- Half of the white skin round a serving robot's level forearm. The same piece serves the inside of the left arm and the outside of the right.
- Datum: the elbow. x runs along the forearm, y up, z across; the halves meet at z = 0.
- Inside is a 25 mm steel tube along x. At the elbow it bends by 62 degrees, on a 50 mm radius, up into the upper arm.
- The upper arm's skin ends in a round notch of 51 mm radius about the elbow's axis.
- Two posts rise from the tube at x = 128 and 268. Their 18 mm heads lie 25 to 29 mm above the axis.
- A flat frame passes 29.2 mm above the axis from x = 85 onward.
- The hand begins at x = 290, with a spigot 40 mm in diameter and 8 mm long reaching back.
- Light knocks, daily wiping. 240 a year.

Tube and posts all lie in or close to the plane z = 0, so splitting the skin there lets both halves close round them from the sides. Each half is open and pulls straight off a vacuum forming tool. ABS forms well, glues well and takes paint; the wall is 2.5 mm.

The elbow is a barrel of 50 mm radius, 1 mm inside the upper arm's notch. Its side tapers by 2 mm over 35 mm, which gives the tool about 3 degrees of draft.

The forearm tapers from the elbow to a radius of 23 mm at the wrist. At x = 85 its radius is 28.7 mm, so it just passes under the frame. At the wrist the inside leaves about 0.5 mm round the hand's spigot.

The seam has half notches: 25.2 mm for the tube, and 22 mm for the posts, 4 mm wider than their heads. Each half stops 0.08 mm short of the middle plane to leave a glue line.

The part in CadQuery (millimetres):

```python
"""Forearm shell A."""

import math
import cadquery as cq

BOND = 0.1
UPPER_ANGLE = 28
LIMB_WALL = 2.5
SEAM = 0.16
ELBOW_R, ELBOW_HALF, ELBOW_CAP = 50, 34, 44
FORE_L, FORE_TOE, FORE_R = 290, 5, [(0, 32), (115, 27.5), (330, 22)]
TUBE_D = 25
POSTS = (128, 268)
POST_HEAD = (18, 4)


def sind(a):
    return math.sin(math.radians(a))


def cosd(a):
    return math.cos(math.radians(a))


DOWN_ARM = cq.Vector(0, -sind(UPPER_ANGLE), -cosd(UPPER_ANGLE))
ALONG = cq.Vector(-sind(FORE_TOE), -cosd(FORE_TOE), 0)  # the level forearm
ELBOW_BEND = math.degrees(DOWN_ARM.getAngle(ALONG))
UP_ARM = (-cosd(ELBOW_BEND), sind(ELBOW_BEND), 0)  # from the elbow to the shoulder, seen from the forearm


def forearm_body(wall=0):
    """The elbow's barrel about z and the forearm along x, on past the wrist; or what lies a wall inside them."""
    # the profile starts a wall behind the axis, so that its inward offset ends on the axis
    half = [(-wall, ELBOW_CAP), (ELBOW_R - 24, ELBOW_CAP), (ELBOW_R - 2, ELBOW_HALF + 1)]
    right = [*half, (ELBOW_R, 0), *[(r, -z) for r, z in half[::-1]]]
    profile = cq.Wire.makePolygon([cq.Vector(r, 0, z) for r, z in right], close=True)
    for z, radius in ((ELBOW_CAP, 40), (ELBOW_HALF + 1, 7)):
        corners = [v for v in profile.Vertices() if v.X > 1 and abs(abs(v.Z) - z) < 0.001]
        profile = profile.fillet2D(radius, corners)
    if wall:
        profile = profile.offset2D(-wall)[0]
    barrel = cq.Workplane("XZ").newObject([profile]).toPending().revolve(360, (0, 0), (0, 1))

    limb = (
        cq.Workplane("XY")
        .polyline([(0, 0), *[(x, r - wall) for x, r in FORE_R], (FORE_R[-1][0], 0)])
        .close()
        .revolve(360, (0, 0), (1, 0))
    )
    return barrel.union(limb)


FOREARM_HOLES = [
    (TUBE_D + 2 * BOND, (0, 0, 0), UP_ARM),
    *[(POST_HEAD[0] + 4, (x, 0, 0), (0, 1, 0)) for x in POSTS],
]  # diameter, start, way


def make_forearm_shell_a():
    upper_half = cq.Workplane("XY", origin=(-100, -100, SEAM / 2)).box(
        FORE_L - BOND + 100, 200, 100 - SEAM / 2, centered=False
    )
    shell = forearm_body().cut(forearm_body(LIMB_WALL)).intersect(upper_half)
    for d, start, way in FOREARM_HOLES:
        shell = shell.cut(
            cq.Workplane(obj=cq.Solid.makeCylinder(d / 2, 60, cq.Vector(*start), cq.Vector(*way)))
        )
    return shell


result = make_forearm_shell_a()
```
